Rain and filling drips collect in a recess in the body's side and must leave through a hose, not into the electrical bay behind.

The recess's back is an aluminium plate, 3.04 thick, with a 12.8 mm hole whose lower edge lies level with the recess's floor. The plate leans by 4.6°, so that its rear face looks slightly down. A soft hose of half-inch bore comes up behind it and is held by a clip 9 wide.

Design the stub that joins the two. It must not stand up inside the recess, where it would hold water back, and it must stay watertight on the plate for the machine's life. There are two recesses, so 200 a year.

A length of standard aluminium tube does it: 12.7 mm outside with a 1.5 mm wall, sawn to 25 mm. It fits the hole and the hose as it comes, and 6063 can be welded to the plate, which seals it for good.

It sits flush with the recess's face, so no rim holds water back but its own wall of 1.5 mm. Behind the plate 22 mm remain, enough for the 9 mm clip with hose on both sides of it. Standing square to the plate, the tube falls by 4.6° toward the hose and drains itself.

The bore is 9.7 mm. That suits rain and drips; it won't carry off a filling hose left running, and then water spills out over the recess's edge, down the outside of the body. I add no barb or bead, since the clip holds a hose that carries no pressure.

CAD program (FreeCAD, mm):

```python
"""Spout."""

import FreeCAD as App
import Part
from FreeCAD import Vector

SPOUT_L = 25
SLEEVE = (12.7, 1.5)


def make_sleeve(length):
    """A plain tube; z = 0 is its end in the recess's face, and z runs back toward the hose."""
    outer = Part.makeCylinder(SLEEVE[0] / 2, length)
    bore = Part.makeCylinder(SLEEVE[0] / 2 - SLEEVE[1], length)
    return outer.cut(bore)


result = make_sleeve(SPOUT_L)
Part.show(result)
```
